To earth a 24 kV phase, two copper blades swing up from below and close on both faces of this fixed contact, which then carries 25 kA for 4 s. It stands on a copper link that has two 11 mm holes, 18 mm before and behind the datum on its top face, and that ends 35 mm before it. The blades turn about an axis 325 mm before the datum and 40 mm above it, are 40 mm wide, reach 260 mm from their axis, stand 9.6 mm apart when open and press on each face with about 370 N. While they hang, 180 mm of air must remain to them, 20 mm from their axis; 1,800 contacts are needed a year, for indoor use.

The blades need a flat fin ahead of the link, and the bolts need a foot behind it, so I mill both from one copper bar and save a joint in the fault path.

The fin is 10 mm thick, 0.4 mm more than the open gap, so the blades spring onto it. It is 40 mm high, and its tip stands 105 mm before the datum. This gives 40 mm of overlap and leaves 325 − 20 − 105 = 200 mm of air to the hanging blades. Its lower edge is bevelled at 30° to 5 mm, which leads the blades on. A 12 mm notch behind the bevel keeps their ends off the square-edged neck.

The foot is 24 mm wide, enough for M10 flange heads. The neck, 22 × 10 mm, is the tightest place at 114 A/mm². It is short and sheds heat into fin and foot, but only a test can confirm it. Silver plating protects the contact faces.

CAD program (CadQuery, mm):

```python
"""Knife contact. The blades close on both faces of its fin, whose lower edge is bevelled at 30 degrees to lead them on."""

from math import radians, tan
import cadquery as cq

BAR_T = 10
BEAM_TOP = -275
BLADE_W = 40
INSULATOR_H = 225
INSULATOR_BOLT = 18
KNIFE_W, KNIFE_FOOT, KNIFE_Y, KNIFE_LEAD, KNIFE_RELIEF = 24, 12, (-105, -59, -37, 35), 2.5, 12  # y: tip, neck's front and back, heel
KNIFE_Z = -(BEAM_TOP + INSULATOR_H + BAR_T) - BLADE_W / 2  # under the closed blades

CLEARANCE = {4: 4.5, 5: 5.5, 6: 6.6, 6.4: 6.5, 8: 9, 10: 11, 12: 13.5, 16: 17.5}

INSULATOR_HOLES = [(0, -INSULATOR_BOLT), (0, INSULATOR_BOLT)]

(tip, front, back, heel), (low, high), face = KNIFE_Y, (KNIFE_Z, KNIFE_Z + BLADE_W), BAR_T / 2
relief = front - KNIFE_RELIEF / 2

knife = (
    cq.Workplane("YZ")
    .polyline([(tip, low), (relief, low), (front, 0), (heel, 0), (heel, KNIFE_FOOT), (back, KNIFE_FOOT), (back, high), (tip, high)])
    .close()
    .extrude(face, both=True)
    .edges("|X and >Z")
    .fillet(12)
    .edges("|X")
    .edges(cq.selectors.NearestToPointSelector((0, back, KNIFE_FOOT)))
    .fillet(KNIFE_RELIEF / 2)
)

relief_slot = (
    cq.Workplane("YZ")
    .center(relief, (low + 2) / 2)
    .slot2D(low + 2 + KNIFE_RELIEF, KNIFE_RELIEF, 90)
    .extrude(face, both=True)
)
knife = knife.cut(relief_slot)

for side in (-1, 1):
    bevel = (
        cq.Workplane("XZ", origin=(0, tip, 0))
        .polyline([(side * (face - KNIFE_LEAD), low), (side * face, low), (side * face, low + KNIFE_LEAD / tan(radians(30)))])
        .close()
        .extrude(tip - relief)
    )
    knife = knife.cut(bevel)

foot = (
    cq.Workplane("XY")
    .box(KNIFE_W, heel - front, KNIFE_FOOT, centered=(True, False, False))
    .translate((0, front, 0))
)
holes = cq.Workplane("XY").pushPoints(INSULATOR_HOLES).circle(CLEARANCE[10] / 2).extrude(KNIFE_FOOT)
knife = knife.union(foot).cut(holes)

result = knife
```
